Close the rear of a guide robot's tower. Luggage stands right behind it, on a deck at about z 40 and a shelf at about z 350. Datum: base plate, centre, at the tower's rear face; y rearward.

Uprights at x ±200 stand against y −2, up to z 594. M6 threads for the panel are at z 144 and 544, and for the shelf arms' feet, clamped over it, at z 307 and 337. A scanner bridge on top reaches back to y 55, so the head must be deeper.

The shell's inside is at x ±237 at y 0 and opens to ±238.7 at y 65, its crown R1497 peaking at z 736, with R87 corners. Its M4 lugs, x ±224.8, z 104, 264 and 504, need ±2 mm of height adjustment. Above z 590 its sides reach back to y 65.

A 2 mm hatch, 400 × 108, centred at z 652, must end flush there; M4 screws at ±191, ±34. An interface box inside takes M4 at x −85 and −35, z 549. The screen's 10 W must escape. 60 a year.

One folded sheet of 2 mm 5052-H32 closes tower and head together. It runs up the uprights, steps back 63 mm at z 590, just under the bridge, and rises again. The hatch's 2 mm then brings the head flush with the shell at y 65. Two bends replace a separate head box, and they stiffen the sheet. The arms' feet press it against the uprights, so it carries no shelf load by bending.

The panel is 472 mm wide, 1 mm clear of the shell on each side and 2.6 mm at the head, and its top follows the crown, 2.9 mm below it. The lug holes are slots of 4.5 × 8.5 mm, upright, long enough for the ±2 mm. With a top edge 1.5 mm higher, the shell could go down only 1.4 mm before its crown landed on the sheet, 0.6 mm too little. So the whole curved edge is set lower, to peak at z 733, and 0.9 mm is left under the crown when the shell is 2 mm down.

The head has an opening of 360 × 84 mm for a hand, with clinch nuts for the hatch, since the sheet is too thin to tap well. Seventeen slots of 4 × 40 mm at z 144 let cool air in below the screen, but luggage pushed against the sheet covers them. Whether the screen's 10 W escape through the gaps above is to be tested, also with the slots covered. It is laser-cut, folded, drilled and powder-coated.

CAD program (FreeCAD, mm):

```python
"""Back panel. Stands on the base plate, closes the tower, and steps back under the head."""

import math
import FreeCAD as App
import Part
from FreeCAD import Vector

WIDTH = 480
BOW = 1500
COVER_T = 3
BASE_Z = 480
THIN = 2
TOP_Z = 456
CLEAR = {3: 3.4, 4: 4.5, 5: 5.5, 6: 6.6, 8: 9}
CLINCH = {4: 5.4, 5: 6.4, 6: 8.7}  # holes for self-clinching nuts


def pair(x, y):
    return [(x, y), (-x, y)]


def grid(x, y, centre=(0, 0)):
    return [(centre[0] + i * x, centre[1] + j * y) for j in (-1, 1) for i in (-1, 1)]


def tan(degrees):
    return math.tan(math.radians(degrees))


LUG_HOLE = 12
BOND = 0.1
TOWER_BACK = -185
EAR_Y = -120
EAR_Z = 1046
ROOF_Z = 1195
ROOF_CORNER = 90
TOWER_DRAFT = 1.5  # the sides open toward the rear so that the shell leaves its mould
SHELL_ADJUST = 2
CROWN_DROP = 1.5  # the top edge lies so much lower, to let the shell's crown come down by SHELL_ADJUST
UPRIGHT_X = 200
BACK_BOLTS = (600, 1000)
SHELL_LUG_Z = (560, 720, 960)
HATCH_Z = 1108
HATCH_OPENING = (360, 84, 10)
HATCH_HOLES = grid(191, 34)
BOX_AT = (-60, 1005)
BOX_HOLES = pair(25, 0)
ARM_BOLTS = (763, 793)


def prism(arcs, y, depth):
    """Extrudes a closed outline toward the rear. Its arcs are (x, z, radius, start, end), joined by lines."""
    edges, ends = [], []
    for x, z, r, start, end in arcs:
        a, m, b = [Vector(x + r * math.cos(math.radians(t)), y, z + r * math.sin(math.radians(t)))
                   for t in (start, (start + end) / 2, end)]
        if ends and ends[-1].distanceToPoint(a) > 1e-6:
            edges.append(Part.makeLine(ends[-1], a))
        edges.append(Part.Arc(a, m, b).toShape())
        ends += [a, b]
    if ends[-1].distanceToPoint(ends[0]) > 1e-6:
        edges.append(Part.makeLine(ends[-1], ends[0]))
    return Part.Face(Part.Wire(edges)).extrude(Vector(0, depth, 0))


def drill(d, points, y):
    return [Part.makeCylinder(d / 2, THIN + 2, Vector(x, y - 1, z), Vector(0, 1, 0)) for x, z in points]


def cut_out(size, points, y):
    """Openings of (width, height, corner radius); without a radius, upright round-ended slots."""
    tools = []
    for x, z in points:
        if len(size) == 3:
            w, h, r = size[0] / 2 - size[2], size[1] / 2 - size[2], size[2]
            arcs = [(x + w, z + h, r, 0, 90), (x - w, z + h, r, 90, 180),
                    (x - w, z - h, r, 180, 270), (x + w, z - h, r, 270, 360)]
        else:
            r = size[0] / 2
            h = size[1] / 2 - r
            arcs = [(x, z + h, r, 0, 180), (x, z - h, r, 180, 360)]
        tools.append(prism(arcs, y - 1, THIN + 2))
    return tools


LUG_INSET = COVER_T + BOND
SHELL_LUG_X = WIDTH / 2 - LUG_INSET - THIN * tan(TOWER_DRAFT)


def around(centres, points):
    return [(x + u, y + v) for x, y in centres for u, v in points]


def tower_outline(inset, z):
    """The tower from the front; it runs on below the base to keep the rounding of its lower corners out of the shell."""
    r = ROOF_CORNER - inset
    x = WIDTH / 2 + (EAR_Y - TOWER_BACK) * tan(TOWER_DRAFT) - inset - r
    bow_z = z + ROOF_Z - BASE_Z - BOW
    rise = math.sqrt((BOW - inset - r) ** 2 - x ** 2)
    a = math.degrees(math.atan2(rise, x))
    return [
        (x, bow_z + rise, r, 0, a),
        (0, bow_z, BOW - inset, a, 180 - a),
        (-x, bow_z + rise, r, 180 - a, 180),
        (-x, z, r, 180, 270),
        (x, z, r, 270, 360),
    ]


step, rear, roof = EAR_Z - TOP_Z, EAR_Y - TOWER_BACK - THIN, ROOF_Z - TOP_Z

# The folded sheet
width = WIDTH - 2 * COVER_T - 2
section = [(0, 0), (0, step), (rear, step), (rear, roof),
           (rear - THIN, roof), (rear - THIN, step + THIN), (-THIN, step + THIN), (-THIN, 0)]
points = [Vector(-width / 2, y, z) for y, z in section]
panel = Part.Face(Part.makePolygon(points + points[:1])).extrude(Vector(width, 0, 0))


def bends(shape, places):
    return [e for e in shape.Edges if abs(e.Length - width) < 1e-3
            and any(e.CenterOfMass.distanceToPoint(Vector(0, y, z)) < 1e-3 for y, z in places)]


panel = panel.makeFillet(THIN, bends(panel, [(0, step), (rear - THIN, step + THIN)]))
panel = panel.makeFillet(2 * THIN, bends(panel, [(-THIN, step + THIN), (rear, step)]))

panel = panel.common(prism(tower_outline(COVER_T + 1.5, BASE_Z - TOP_Z - CROWN_DROP), -4, rear + 5))

tools = drill(CLEAR[6], [p for z in BACK_BOLTS + ARM_BOLTS for p in pair(UPRIGHT_X, z - TOP_Z)], -THIN)
tools += cut_out((CLEAR[4], CLEAR[4] + 2 * SHELL_ADJUST), [p for z in SHELL_LUG_Z for p in pair(SHELL_LUG_X - LUG_HOLE, z - TOP_Z)], -THIN)
tools += drill(CLEAR[4], around([(BOX_AT[0], BOX_AT[1] - TOP_Z)], BOX_HOLES), -THIN)
tools += cut_out(HATCH_OPENING, [(0, HATCH_Z - TOP_Z)], rear - THIN)
tools += drill(CLINCH[4], around([(0, HATCH_Z - TOP_Z)], HATCH_HOLES), rear - THIN)
tools += cut_out((4, 40), [(10 * k, 144) for k in range(-8, 9)], -THIN)

result = panel.cut(tools)
Part.show(result)
```
